A drinks machine draws from open bottles and cartons through soft hoses, which would float and curl. Each hose needs a stiff end that reaches the bottom.

- Containers: up to 300 mm high outside, floor about 6 mm thick, necks from 18 mm bore.
- Hose: silicone, 6 mm bore, 9 mm outside, pushed on by hand over about 20 mm and held by its own grip. The joint should stay above the brim.
- Flow: 1.2 L/min. It must not shut itself off when it stands on the floor, and should leave little behind.
- Contents: spirits, syrup, acid juice, for days; food contact.
- Moved from bottle to bottle by hand and rinsed.
- 18 in each machine, 900 a year.

Drawn 316 stainless tube is simply sawn to length, stands acid juice, and is heavy enough to keep the hose down. At 6.5 mm outside it stretches the 6 mm hose bore by 8%, which holds without a clip. The wall is 0.5 mm, so the bore is 5.5 and the drink moves at 0.84 m/s.

The length is 335 mm. Standing on the floor of a 300 mm bottle, the tube ends 41 mm above the brim, and the 20 mm of hose on it stays clear of the neck.

A foot flat on the floor would choke the flow, so a 3.5 mm hole is drilled across, 4 mm from the end. Its two openings add up to 19 mm² against 24 in the bore, and their lower edge is only 2.3 mm above the floor. But the pump draws air as soon as their upper edge is bare, at 5.8 mm: about 20 ml then stays in a 0.7 L bottle of 66 mm bore, or 3%. Both ends are alike apart from that hole. Sawing and drilling leave sharp edges, which would cut hose and fingers, and a loose burr would go into the drink; passivating removes neither. So ends and hole are first deburred inside and out, with the edges broken by 0.1 to 0.2 mm, and the tube is passivated after that. The ends are drawn with 0.15 mm, which leaves 0.2 mm of the wall flat between the two chamfers; the hole's edges are drawn plain, and a note in the program asks for the same there.

CAD program (CadQuery, mm):

```python
"""Dip tube. It stands on the bottle's floor, and draws through a cross hole at its foot."""

import cadquery as cq

TUBE_D = 6.5
TUBE_WALL = 0.5
TUBE_L = 335
TUBE_EYE_D, TUBE_EYE_Z = 3.5, 4
TUBE_EDGE = 0.15  # before passivating, ends and hole are deburred inside and out, and their edges broken by 0.1 to 0.2

tube = (
    cq.Workplane("XY")
    .circle(TUBE_D / 2)
    .circle(TUBE_D / 2 - TUBE_WALL)
    .extrude(TUBE_L)
    .edges("%CIRCLE")
    .chamfer(TUBE_EDGE)  # both ends; the hole's edges are drawn plain
)
eye = (
    cq.Workplane("YZ", origin=(0, 0, TUBE_EYE_Z))
    .circle(TUBE_EYE_D / 2)
    .extrude(TUBE_D, both=True)
)

result = tube.cut(eye)
```
